We want a cover for the front of a robot's upper arm, to hide the joint screws and an open cable way. Measure from the point where the shoulder's roll axis crosses the arm's centre line. A strap 44 mm wide, rounded about the roll axis, has its outer face 33.5 mm in front of that point. It runs down the arm to 58 mm and joins a 60 mm tube that starts at 37 mm and ends at 107 mm, where a turning drive begins. Fillets of 11 mm radius lead from the strap's sides into the tube. The strap has two M3 threads, 48 mm down and 14 mm either side of the middle, each 6.5 mm deep. Behind the strap, a fixed wall at 26 mm stays still while the arm swings through 170°. The cover carries no load but will be bumped in transport. Two per robot makes 200 a year.

Two shapes have to be joined: a disc over the shoulder's screws and a round tube further down. The cover begins as a disc of 32 mm radius, then runs as a smooth fairing that changes from nearly square to round and dies out on the tube just short of 107 mm. Such a free shape costs nothing extra when printed in PA12 powder, and 200 a year would not repay a mould.

Inside, it is cut to the strap and the tube with 0.3 mm of play, so it can't shift sideways. Over the middle of the strap the skin is 2.1 to 2.5 mm thick. It thins to about 1.1 mm over the strap's edges and to 1.5 mm at the tube, and is backed up at both. Round the disc, its rear edge stops at 26.5 mm, half a millimetre in front of the fixed wall, so nothing rubs as the arm swings.

Two M3 button screws hold it, with their heads partly sunk into the skin, on 1.4 mm of material. That is enough for a cover that only has to stay put.

The part in FreeCAD (millimetres):

```python
"""Upper arm cover. Disc over the output screws, and a fairing that hides the cable way and runs out on the tube."""

import math
import FreeCAD as App
import Part
from FreeCAD import Vector

CLEARANCE = {2: 2.4, 2.5: 2.9, 3: 3.4, 4: 4.5, 5: 5.5, 6: 6.6, 8: 9, 10: 10.5, 12: 12.5}
COUNTERBORE = {2: 4.3, 2.5: 5.1, 3: 6.2, 4: 7.6, 5: 9.4}
COVER_GAP = 0.3

# The upper arm: X runs down the limb, Z is the axis of the shoulder's output
front = 22  # from the joint's centre to the cradled output face
wall_t = 4.5  # a link's wall in front of the housing
yoke_top, end, d = 37, 107, 60
strap_w, strap_t = 44, 7
back = front + wall_t
face = back + strap_t
head_end = yoke_top + 21
window = yoke_top + 11


def counterbored(shape, seats, m, grip, above):
    for seat in seats:
        shape = shape.cut(Part.makeCylinder(CLEARANCE[m] / 2, grip, seat - Vector(0, 0, grip)))
        shape = shape.cut(Part.makeCylinder(COUNTERBORE[m] / 2, above, seat))
    return shape


def oval(x, half, front, back, n):
    """A closed curve across X at x: an ellipse for n = 2, squarer as n grows."""
    def power(v):
        return math.copysign(abs(round(v, 12)) ** (2 / n), v)

    turns = [k * math.pi / 400 for k in range(801)]
    fine = [Vector(x, half * power(math.sin(t)), (front + back) / 2 + (back - front) / 2 * power(math.cos(t))) for t in turns]
    run = [0.0]
    for a, b in zip(fine, fine[1:]):
        run.append(run[-1] + (b - a).Length)
    points, i = [], 0
    for k in range(32):
        s = run[-1] * k / 32
        while run[i + 1] <= s:
            i += 1
        points.append(fine[i] + (fine[i + 1] - fine[i]) * ((s - run[i]) / (run[i + 1] - run[i])))
    curve = Part.BSplineCurve()
    curve.interpolate(Points=points, PeriodicFlag=True, Parameters=[float(k) for k in range(33)])
    return Part.Wire([curve.toShape()])


def even(rows, count=16):
    """Rows at even steps, on curves that pass through the given ones without overshoot."""
    steps = [math.hypot(b[0] - a[0], max(abs(v - u) for u, v in zip(a[1:4], b[1:4]))) for a, b in zip(rows, rows[1:])]
    rates = [[(v - u) / h for u, v in zip(a, b)] for a, b, h in zip(rows, rows[1:], steps)]
    slopes = [rates[0], *([2 * p * q / (p + q) if p * q > 0 else 0 for p, q in zip(a, b)] for a, b in zip(rates, rates[1:])), rates[-1]]
    out = []
    for i in range(count):
        s, k = i * sum(steps) / (count - 1), 0
        while k < len(steps) - 1 and s > steps[k]:
            s, k = s - steps[k], k + 1
        t, h = s / steps[k], steps[k]
        out.append([(1 + 2 * t) * (1 - t) ** 2 * a + t * (1 - t) ** 2 * h * p + t * t * (3 - 2 * t) * b + t * t * (t - 1) * h * q
                    for a, b, p, q in zip(rows[k], rows[k + 1], slopes[k], slopes[k + 1])])
    return out


def sculpted(rows):
    """A smooth solid along X through rows of (x, half width, front, back, fullness)."""
    return Part.makeLoft([oval(*row) for row in even(rows)], True, False, False, 8)


r, top = d / 2, face + 2.5
rows = [(4, r - 1, -top + 0.4, top - 0.4, 7), (yoke_top, r + 1.5, -top + 0.4, top - 0.4, 6), (head_end + 2, r + 1.8, -top + 0.4, top - 0.4, 5.5), (end - 1, r + 1.8, -r - 1.8, r + 1.8, 2)]
fairing = sculpted(rows).common(Part.makeBox(end, 2 * d, top - 8, Vector(0, -d, 8)))

# the disc starts 1 mm low and is trimmed level together with the fairing
disc = Part.makeCylinder(r + 2, top - back + 1, Vector(0, 0, back - 1))
disc = disc.makeFillet(5, [e for e in disc.Edges if e.CenterOfMass.z > top - 0.1])
cover = fairing.fuse(disc)
cover = cover.cut(Part.makeBox(yoke_top + d, 2 * d, back, Vector(-d, -d, 0)))

# room for the tube
tube = Part.makeCylinder(r + COVER_GAP, end - yoke_top + COVER_GAP)
tube = tube.rotated(Vector(0, 0, 0), Vector(0, 1, 0), 90).translated(Vector(yoke_top - COVER_GAP, 0, 0))
cover = cover.cut(tube)

# room for the strap
w, far = strap_w / 2 + COVER_GAP, head_end + COVER_GAP
strap = Part.Wire([
    Part.LineSegment(Vector(0, -w, 0), Vector(far, -w, 0)).toShape(),
    Part.LineSegment(Vector(far, -w, 0), Vector(far, w, 0)).toShape(),
    Part.LineSegment(Vector(far, w, 0), Vector(0, w, 0)).toShape(),
    Part.Arc(Vector(0, w, 0), Vector(-w, 0, 0), Vector(0, -w, 0)).toShape(),
])
room = Part.Face(strap).extrude(Vector(0, 0, face))

# room for the yoke's head
half = [(r - 3, 0), (r - 3, 14), (strap_w / 2, 27)]
corners = half + [(-y, z) for y, z in reversed(half)]
points = [Vector(yoke_top - COVER_GAP, y, z) for y, z in corners]
head = Part.Face(Part.makePolygon(points + points[:1])).extrude(Vector(head_end - yoke_top + 2 * COVER_GAP, 0, 0))
cover = cover.cut(room.fuse(head).removeSplitter())

cover = counterbored(cover, [Vector(window, side * 14, face + 1.4) for side in (-1, 1)], 3, 2, 3)

result = cover
Part.show(result)
```
